- One of two identical lower arms of a scissor jack, turned half round from each other. It carries 10.4 kN of compression between a base pin and a journal; 1.5 times that in overload.
- Datum: pin axis and mid-plane. Pin 10 mm; parallel journal 12 mm, 160 mm away.
- At the pin it fits between bracket walls 59 mm apart. At the journal another arm, 34.8 mm wide, lies inside it, and the journal's neck ends 20.5 mm from the mid-plane.
- The journal is already on its screw when the two meet.
- The twin's pin is 32 mm away; the two gear together. Teeth: module 4, tip radius 19.5 mm, root 12 mm. Measured upward from the journal's direction they stand at 90°, 135° and 180° on one side, 112.5° and 157.5° on the other.
- 4 mm toothed plates go inside, reaching 20 mm toward the journal.
- Damp storage; 400,000 a year.

A channel pressed from 2.5 mm S355 is light and stiff in compression. Its walls stand 58.4 mm apart over the outside at the pin and 40.4 mm at the journal, which leaves 0.3 mm of play at both ends.

The walls stay parallel past the toothed plates, then taper. The taper ends at 135 mm, still within the web, so the web takes the side thrust and the ears are spared it. The free edges turn outward in 3 mm lips against buckling.

Because the journal arrives on its screw, the ears are jaws: they start open wider than the journal, and are closed after fitting to a 12.3 mm seat with a 9 mm gap at the outer end. The load presses on the solid back of the seat, at 5.2 kN / (12 × 2.5 mm) = 174 MPa. Where the walls stand without the web they carry about 90 MPa of direct compression.

The walls' own edges are cut to the tooth form, in line with the plates. The web has a window and a pointed slot.

The model, in FreeCAD:

```python
"""Lower arm."""

import FreeCAD as App
import Part
from FreeCAD import Vector
from math import acos, cos, hypot, pi, radians, sin, sqrt, tan

SHEET, BEND_R = 2.5, 4
PLAY, PIN_PLAY = 0.3, 0.2  # at the journals and between walls that slide on each other; at the pins, where it would rock the saddle
ARM = 160
PIN_X = 16
WAIST_Y = 32
BLOCK_Y = 14.6
JOURNAL_D = 12
EAR_R, JAW_GAP, EDGE_R = 15, 9, 1.25
WEB_START = -11
TEETH, PRESSURE_ANGLE, TIP_R, ROOT_R, BACKLASH = 8, 30, 19.5, 12, 0.45  # module 4 sectors keep the jack upright and the saddle level
TOOTH_R, GULLET_R = 0.5, 1.2
SECTORS = {1: (90, 3), -1: (112.5, 2)}  # each wall's first tooth and count: half a pitch apart, so that one arm serves both sides
UPPER_Y = BLOCK_Y + PLAY + SHEET
EAR_Y, PIVOT_Y = UPPER_Y + PLAY + SHEET, WAIST_Y - SHEET - PLAY
LOWER_WEB, LOWER_EDGE, LOWER_WEB_END, NOTCH_R = -16, 14, 138, 6
TAPER, TAPER_FROM, TAPER_TO, KINK_R = 3.3, 50, 135, 20  # the taper ends within the web, which takes its side thrust off the ears
FLARE_TO = 22  # the walls flare out to meet the base
WALL_LINE = [(-2 * EAR_R, PIVOT_Y), (FLARE_TO, PIVOT_Y), (TAPER_FROM, EAR_Y + (TAPER_TO - TAPER_FROM) * tan(radians(TAPER))),
             (TAPER_TO, EAR_Y), (ARM + 2 * EAR_R, EAR_Y)]
LIP_W, LIP_R, LIP_RAMP = 3, 3.75, 2
LIP_Z = LOWER_EDGE - SHEET - LIP_R
LIPS = {1: [(28, 149)], -1: [(28, 68), (78, 149)]}  # from and to, on each wall
WINDOW_FROM, WINDOW_TO, WINDOW_W, WINDOW_TAPER, WINDOW_R = 105.5, 128, 21.5, 3.5, 2.5
SLOT_W, SLOT_TO, SLOT_TIP, OPENING_W, OPENING_TO = 8, 79, 90, 17, 59
OPENING_FROM = 11
PIN_D = 10


def prism(points, height, z=0):
    """The polygon through these points, extruded along z."""
    corners = [Vector(x, y, z) for x, y in points]
    return Part.Face(Part.makePolygon(corners + corners[:1])).extrude(Vector(0, 0, height))


def uprights(shape):
    """The edges of a prism that run along z."""
    return [e for e in shape.Edges if e.BoundBox.ZLength > SHEET]


def stand(flat, y):
    """A side view drawn flat, stood up so that it reaches from that y toward -y."""
    return flat.rotated(Vector(0, 0, 0), Vector(1, 0, 0), 90).translated(Vector(0, y, 0))


def both_sides(half):
    """The closed outline of which these points are the +y half, from left to right."""
    return [(x, -y) for x, y in half] + [(x, y) for x, y in reversed(half) if y]


def tooth():
    """One involute tooth along +x, drawn flat; its pitch radius is half the distance between the pins."""
    base_r = PIN_X * cos(radians(PRESSURE_ANGLE))

    def involute(r):
        return tan(acos(base_r / r)) - acos(base_r / r)

    half = pi / 2 / TEETH - BACKLASH / 4 / PIN_X + involute(PIN_X)
    flank = [Vector(r * cos(half - involute(r)), r * sin(half - involute(r)), 0) for r in (base_r, PIN_X, TIP_R)]
    mirrored = [Vector(p.x, -p.y, 0) for p in flank]
    root, mirrored_root = Vector(0, flank[0].y, 0), Vector(0, mirrored[0].y, 0)
    outline = Part.Wire([
        Part.makeLine(mirrored_root, mirrored[0]),
        Part.Arc(mirrored[0], mirrored[1], mirrored[2]).toShape(),
        Part.makeLine(mirrored[2], flank[2]),
        Part.Arc(flank[2], flank[1], flank[0]).toShape(),
        Part.makeLine(flank[0], root),
        Part.makeLine(root, mirrored_root),
    ])
    solid = Part.Face(outline).extrude(Vector(0, 0, WAIST_Y))
    return solid.makeFillet(TOOTH_R, [e for e in uprights(solid) if e.CenterOfMass.x > TIP_R - 0.1])


def sector(side, back):
    """The hub with that wall's teeth, drawn flat, cut off that far from the pin toward the web."""
    (first, count), one_tooth = SECTORS[side], tooth()
    teeth = [one_tooth.rotated(Vector(0, 0, 0), Vector(0, 0, 1), first + i * 360 / TEETH) for i in range(count)]
    hub = Part.makeCylinder(ROOT_R, WAIST_Y).multiFuse(teeth).removeSplitter()
    gullets = [
        e for e in uprights(hub)
        if hypot(e.CenterOfMass.x, e.CenterOfMass.y) < ROOT_R + 0.1 and e.CenterOfMass.x < ROOT_R / 2
    ]
    hub = hub.makeFillet(GULLET_R, gullets)
    return hub.cut(Part.makeBox(3 * TIP_R, TIP_R, WAIST_Y, Vector(-1.5 * TIP_R, -back - TIP_R, 0)))


def arm_wall(side, web_z, edge):
    """An arm's wall from the side, from its bend to its free edge: toothed sector, pin hole, and the jaws that are closed round a journal."""
    bend_z = web_z + SHEET + BEND_R
    outline = [(WEB_START, bend_z), (ARM, bend_z), (ARM, edge), (ROOT_R, edge), (WEB_START, 0)]
    ear = Vector(ARM, 0, 0)
    wall = sector(side, -bend_z).fuse(prism(outline, WAIST_Y))
    wall = wall.cut(Part.makeCylinder((PIN_D + PIN_PLAY) / 2, WAIST_Y))
    wall = wall.fuse(Part.makeCylinder(EAR_R, WAIST_Y, ear))
    wall = wall.cut(Part.makeCylinder((JOURNAL_D + PLAY) / 2, WAIST_Y, ear))
    wall = wall.cut(Part.makeBox(2 * EAR_R, JAW_GAP, WAIST_Y, Vector(ARM, -JAW_GAP / 2, 0))).removeSplitter()
    wall = wall.makeFillet(EDGE_R, [e for e in uprights(wall) if e.CenterOfMass.x > ARM + JOURNAL_D])
    return stand(wall, WAIST_Y if side > 0 else 0)


def wall_rail(z):
    """The line of a wall's outer face at that height, its kinks rounded."""
    points = [Vector(x, y, z) for x, y in WALL_LINE]
    edges, last = [], points[0]
    for before, corner, after in zip(points, points[1:], points[2:]):
        inward, onward = (corner - before).normalize(), (after - corner).normalize()
        turn = inward.getAngle(onward)
        reach = KINK_R * tan(turn / 2)
        start, end = corner - inward * reach, corner + onward * reach
        middle = corner + (onward - inward).normalize() * (KINK_R / cos(turn / 2) - KINK_R)
        edges += [Part.makeLine(last, start), Part.Arc(start, middle, end).toShape()]
        last = end
    return Part.Wire(edges + [Part.makeLine(last, points[-1])])


def lower_plan(inset, z=0):
    """The lower arm from below, that far inside its walls: wide at the pin, tapered, parallel at the ears."""
    rail = wall_rail(z)
    other = rail.mirror(Vector(0, 0, 0), Vector(0, 1, 0))
    left, right = (Part.makeLine(Vector(x, -y, z), Vector(x, y, z)) for x, y in (WALL_LINE[0], WALL_LINE[-1]))
    plan = Part.Face(Part.Wire(rail.Edges + [right] + other.Edges[::-1] + [left]))
    return plan.makeOffset2D(-inset) if inset else plan


def lower_form(inset):
    """The channel as a solid: its outside at inset 0, its inside at inset SHEET."""
    bottom_z = LOWER_WEB + inset
    form = lower_plan(inset, bottom_z).extrude(Vector(0, 0, 2 * EAR_R - bottom_z))
    bottom = min(form.Faces, key=lambda f: f.CenterOfMass.z)
    return form.makeFillet(BEND_R + SHEET - inset, [e for e in bottom.Edges if e.BoundBox.XLength > 0.1])


def lower_openings():
    """The window and the pointed slot in the lower arm's web."""
    end_w = WINDOW_W - 2 * (WINDOW_TO - WINDOW_FROM) * tan(radians(WINDOW_TAPER))
    window = prism(both_sides([(WINDOW_FROM, WINDOW_W / 2), (WINDOW_TO, end_w / 2)]), LOWER_WEB)
    slot = prism(both_sides([(OPENING_FROM, OPENING_W / 2), (OPENING_TO, OPENING_W / 2), (OPENING_TO, SLOT_W / 2),
                             (SLOT_TO, SLOT_W / 2), (SLOT_TIP, 0)]), LOWER_WEB)
    return Part.makeCompound([window.makeFillet(WINDOW_R, uprights(window)), slot.makeFillet(EDGE_R, uprights(slot))])


def lower_web():
    """The web with its two bends, notched between the ears."""
    bend_z, notch_end = LOWER_WEB + SHEET + BEND_R, LOWER_WEB_END + NOTCH_R
    side_view = [(WEB_START, LOWER_WEB), (notch_end - SHEET, LOWER_WEB), (notch_end + SHEET, bend_z), (WEB_START, bend_z)]
    notch_w = 2 * (EAR_Y - SHEET)
    notch = Part.makeBox(2 * EAR_R, notch_w, -LOWER_WEB, Vector(LOWER_WEB_END, -notch_w / 2, LOWER_WEB))
    notch = notch.makeFillet(NOTCH_R, uprights(notch))
    channel = lower_form(0).cut(lower_form(SHEET))
    return channel.common(stand(prism(side_view, 2 * WAIST_Y), WAIST_Y)).cut(lower_openings()).cut(notch)


def wall_y(x):
    (x0, y0), (x1, y1) = next((a, b) for a, b in zip(WALL_LINE, WALL_LINE[1:]) if x <= b[0])
    return y0 + (y1 - y0) * (x - x0) / (x1 - x0)


def lip_zones():
    """The room above the walls in which their edges are lips, with a ramp at each end."""
    zones = []
    for side, lips in LIPS.items():
        for ends in lips:
            first, last = ([(x, SHEET), (x, wall_y(x)), (x + 2 * way * LIP_RAMP, wall_y(x) + 2 * LIP_W)] for x, way in zip(ends, (1, -1)))
            outline = [(x, side * y) for x, y in first + last[::-1]]
            zones.append(prism(outline, EAR_R, LIP_Z))
    return Part.makeCompound(zones)


def lip_rails():
    """The walls' free edges, turned outward against buckling, along both walls."""
    outer_r, short, diagonal = LIP_R + SHEET, LIP_R - LIP_W, sqrt(0.5)
    start = Vector(*WALL_LINE[0], LIP_Z)
    outer = [start + Vector(0, y, z) for y, z in (
        (-SHEET, 0), (LIP_R - outer_r * diagonal, outer_r * diagonal), (LIP_W, sqrt(outer_r**2 - short**2)))]
    inner = [start + Vector(0, y, z) for y, z in (
        (LIP_W, sqrt(LIP_R**2 - short**2)), (LIP_R - LIP_R * diagonal, LIP_R * diagonal), (0, 0))]
    section = Part.Wire([
        Part.Arc(*outer).toShape(),
        Part.makeLine(outer[-1], inner[0]),
        Part.Arc(*inner).toShape(),
        Part.makeLine(inner[-1], outer[0]),
    ])
    rail = wall_rail(LIP_Z).makePipeShell([section], True, False)
    return Part.makeCompound([rail, rail.mirror(Vector(0, 0, 0), Vector(0, 1, 0))])


walls = [arm_wall(side, LOWER_WEB, LOWER_EDGE) for side in SECTORS]
height = Vector(0, 0, 4 * EAR_R)
band = lower_plan(0, -2 * EAR_R).extrude(height).cut(lower_plan(SHEET, -2 * EAR_R).extrude(height))
web, zones = lower_web(), lip_zones()
lips = lip_rails().common(zones)
arm = web.multiFuse([wall.common(band) for wall in walls])

result = arm.cut(zones).fuse(lips).removeSplitter()
Part.show(result)
```
